Fitters remove this cover to reach a cart's electrical equipment, which sits in a drawer-like box. The mouth is 599.4 × 300 mm outside. On its edge lies a foam seal, 16 mm wide and 3 thick, to be squeezed to 2. Ten M5 threads wait beneath it: from the mouth's centre, at ±255 and ±85 mm along by ±140.1 across, and at ±289.8 mm on the long axis. Shut, the box passes under a plate 24 mm above the mouth, and its slides begin 35 mm below it on the outside. Water may splash from any side. One a cart, 120 a year.

Splashed water should meet a wall before it meets the foam. So the lid is a shallow tray turned upside down, with 22 mm lips all round. With the foam squeezed, they cover the box's walls by 18 mm and end well above the slides.

It is laser-cut from 1.9 mm DC01, which bends cleanly, and folded on a brake with a 3 mm inside radius. That suits 120 a year, as no press tool is needed. There is 1.5 mm of play between lip and wall for the scatter of the bends and for the paint.

The lips stop short of each other at the corners, which needs no welding. The gaps lie just outside the seal and drain, but each is some 4 mm wide, so a splash can reach the foam there without meeting a wall. At the four corners the foam alone keeps water out. So each lip must grow by 3 mm at both ends, until it meets its neighbour, and the corners must be welded shut before painting; the play between lip and wall still drains. Ten 5.5 mm holes match the threads and spread the pressure along the foam. With screw heads the lid stands under 8 mm above the mouth.

The model, in CadQuery:

```python
"""Box lid, drawn upside down: z = 0 is its top face, x and y start at the mouth's centre, and the lips point to +z."""

import cadquery as cq

SIDES = ENDS = (-1, 1)
CLEAR = {3: 3.4, 5: 5.5, 6: 6.6, 8: 9, 10: 11, 12: 13.5, 16: 17.5, 20: 22}
RIB_T = 25.4
RIB_XS = (-308, 0, 308)
SHEET_T, SHEET_R = 1.9, 3
HANGER_X = RIB_XS[-1] + RIB_T / 2
SLIDE = (19.1, 500, 53)
TRAY = (2 * (HANGER_X - SHEET_T - SLIDE[0]), 300, 215)
RIM = (TRAY[0] - 2 * SHEET_T, TRAY[1] - 2 * SHEET_T)
RIM_W = 16
LID_LIP = 22
LID_PLAY = 1.5
LID_SCREWS = [*[(x, end * (RIM[1] - RIM_W) / 2) for end in ENDS for x in (-255, -85, 85, 255)], *[(side * (RIM[0] - RIM_W) / 2, 0) for side in SIDES]]


def folded(low, high, leg, thickness, radius, plane="XZ"):
    """The section of a sheet that lies from low to high, with a leg bent up at either end."""
    bend = thickness + radius
    return (
        cq.Workplane(plane)
        .moveTo(low, leg)
        .lineTo(low, bend)
        .tangentArcPoint((bend, -bend))
        .lineTo(high - bend, 0)
        .tangentArcPoint((bend, bend))
        .lineTo(high, leg)
        .lineTo(high - thickness, leg)
        .lineTo(high - thickness, bend)
        .tangentArcPoint((-radius, -radius))
        .lineTo(low + bend, thickness)
        .tangentArcPoint((-radius, radius))
        .lineTo(low + thickness, leg)
        .close()
    )


width, depth = (size / 2 + LID_PLAY + SHEET_T for size in TRAY[:2])
bend = SHEET_T + SHEET_R

result = (
    folded(-width, width, LID_LIP, SHEET_T, SHEET_R)
    .extrude(depth - bend, both=True)
    .union(folded(-depth, depth, LID_LIP, SHEET_T, SHEET_R, "YZ").extrude(width - bend, both=True))
    .cut(cq.Workplane("XY").pushPoints(LID_SCREWS).circle(CLEAR[5] / 2).extrude(SHEET_T))
)
```
